An outer arm hangs from this spindle and turns with it. Heights are from the arm's top plate, 15 mm thick, on which the spindle stands.

Above, it runs in two taper roller bearings of 50 mm bore, their outer ends at 96 and 185.75 mm. A brake drum sits between them. An M50 × 1.5 nut with tab washer, 12.25 mm high together, closes the stack; nothing may pass 201 mm. A seal for a 70 mm shaft lies at 84 to 94 mm, in a fixed housing that starts at 84.

Below, a hose guide's foot, 56 mm across and 45 high, stands on the axis. Its 40 mm tube leaves sideways at 22 mm height, square to the arm. At the foot's top a lug, 15 mm thick, spreads to 120 mm along the arm; its side away from the tube has two M8 threads, 32 mm apart at 37.5 mm height. The guide is also the arm's end stop, so the spindle must hold it against 333 N m of turning.

The arm bends the spindle with 1.7 kN m and pulls with 1.5 kN. Sixty a year.

The 50 mm bearing seat decides the material: 1.7 kN m bends it with 139 MPa, and the step at its foot raises that locally. So it is turned from quenched and tempered 42CrMo4 bar, with a 1.4 mm fillet that still fits inside the bearing's corner.

The lower end opens into a bell, 128 mm outside and 86 mm inside, 55 mm deep, which leaves room for the guide's foot and hoses. One side is milled away for the tube. It is the side square to the arm, so the wall that remains is widest in the direction of bending.

The cut faces also serve as abutments for the guide. They take its turning, and two M8 screws through the wall only hold it in place. Five M10 threads in the rim join the arm's plate.

On top are the M50 × 1.5 thread and a slot for the tab washer's key. The spindle ends at 199 mm.

The model, in build123d:

```python
"""Elbow spindle."""

import math
from build123d import *

XP = (1, 0, 0)
YP = (0, 1, 0)
UP = (0, 0, 1)
SIDES = (-1, 1)
PITCH = {4: 0.7, 5: 0.8, 6: 1, 8: 1.25, 10: 1.5, 12: 1.75, 16: 2}
CLEAR = {4: 4.5, 5: 5.5, 6: 6.6, 8: 9, 10: 11, 12: 13.5, 16: 17.5}
DRILL_POINT = 118


def polar(radius, angle, z=0):
    return radius * math.cos(math.radians(angle)), radius * math.sin(math.radians(angle)), z


def plain(at, along, d, depth, **more):
    return dict(at=at, along=along, d=d, depth=depth, **more)


def tapped(at, along, m, depth, pitch=None):
    lead = pitch or PITCH[m]
    return plain(at, along, round(m - lead, 1), depth + 3 * lead, tap=m, tap_depth=depth, **({"pitch": pitch} if pitch else {}))


TAB_WASHER = {70: (1.5, 85, 98, 8, 31.5), 50: (1.25, 61, 74, 6, 22.5), 25: (1.25, 32, 42, 5, 10.5)}
KEYWAY_PLAY = 0.3
ARM1_Z = 1813
SEAT_FILLET = 1.4  # at the foot of the bearing seat, inside the lower bearing's corner
ARM2_Z = 1646
ARM2 = 100
CLAMP2_T = 15
BELL_Z = ARM2_Z + ARM2 / 2 + CLAMP2_T
BELL_D, BELL_ROOM, BELL_ROOF, BELL_OPEN = 128, 86, 55, 5
BELL_SCREWS = [polar(53.5, a)[:2] for a in (186, 222, 258, 294, 354)]
CONE2_Z = -6
CUP2_Z = 62
SPINDLE2_TOP = 97
_rise = ARM1_Z - BELL_Z
SPINDLE2_THREAD = (50, 1.5, _rise + CUP2_Z + 20, _rise + SPINDLE2_TOP)  # for a DIN 981 KM10 nut
ELBOW_SPINDLE = [(BELL_ROOM, 0, 1), (BELL_D, 0, 1), (BELL_D, 36, -60), (104, 72, -20), (70, 82), (70, _rise + CONE2_Z - 3), (67, _rise + CONE2_Z), (50.02, _rise + CONE2_Z, -SEAT_FILLET),
                 (50.02, SPINDLE2_THREAD[2] - 3), (47.5, SPINDLE2_THREAD[2] - 3), (47.5, SPINDLE2_THREAD[2]), (50, SPINDLE2_THREAD[2]), (50, SPINDLE2_THREAD[3], 1.2), (0, SPINDLE2_THREAD[3]), (0, BELL_ROOF), (BELL_ROOM, BELL_ROOF)]
GUIDE_SCREW = (16, -49, 37.5)
ELBOW_SPINDLE_HOLES = [tapped((x, y, 0), UP, 10, 18) for x, y in BELL_SCREWS]
BELL_WALL_HOLES = [plain((s * GUIDE_SCREW[0], -BELL_D / 2, GUIDE_SCREW[2]), YP, CLEAR[8], 28, counterbore=14, counterbore_depth=BELL_D / 2 + GUIDE_SCREW[1]) for s in SIDES]


def half_section(profile):
    with BuildSketch(Plane.XZ) as section:
        Polygon(*[(d / 2, z) for d, z, *_ in profile], align=None)
        for d, z, *edge in profile:
            if edge:
                corner = section.vertices().sort_by_distance((d / 2, z, 0))[0]
                chamfer(corner, edge[0]) if edge[0] > 0 else fillet(corner, -edge[0])
    return section.sketch


def drill(holes):
    """Drilled, reamed, tapped, counterbored and countersunk holes; threads at their major diameter."""
    for h in holes:
        r, deep = h.get("ream", h["d"]) / 2, h["depth"]
        point = r / math.tan(math.radians(DRILL_POINT / 2)) if h["d"] <= 26 else 0
        wall = [(h["tap"] / 2, -1), (h["tap"] / 2, h["tap_depth"]), (r, h["tap_depth"])] if "tap" in h else [(r, -1)]
        if "counterbore" in h:
            wall = [(h["counterbore"] / 2, -1), (h["counterbore"] / 2, h["counterbore_depth"]), (r, h["counterbore_depth"])]
        if "countersink" in h:
            wall = [(h["countersink"] / 2 + 1, -1), (r, h["countersink"] / 2 - r)]
        with BuildPart(mode=Mode.PRIVATE) as tool:
            revolve(half_section([(2 * a, z) for a, z in [(0, -1), *wall, (r, deep), (0, deep + point)]]), Axis.Z)
        add(on(h["at"], h["along"]) * tool.part, mode=Mode.SUBTRACT)


def on(point, axis, x=None):
    return Location(Plane(point, x_dir=x, z_dir=axis))


def keyway(thread):
    """The slot for a tab washer's key, on its floor; it runs out at the end of the thread."""
    d, _, start, end = thread
    *_, width, key = TAB_WASHER[d]
    with BuildSketch(Plane((key - KEYWAY_PLAY, 0, (start + end) / 2), YP, XP)) as slot:
        SlotCenterToCenter(end - start, width + KEYWAY_PLAY, rotation=90)
    return slot.sketch


with BuildPart() as spindle:
    revolve(half_section(ELBOW_SPINDLE), Axis.Z)
    with Locations((0, BELL_OPEN, 0)):
        Box(2 * BELL_D, BELL_D, BELL_ROOF, align=(Align.CENTER, Align.MIN, Align.MIN), mode=Mode.SUBTRACT)
    extrude(keyway(SPINDLE2_THREAD), 10, mode=Mode.SUBTRACT)
    drill(ELBOW_SPINDLE_HOLES + BELL_WALL_HOLES)

result = spindle.part
```
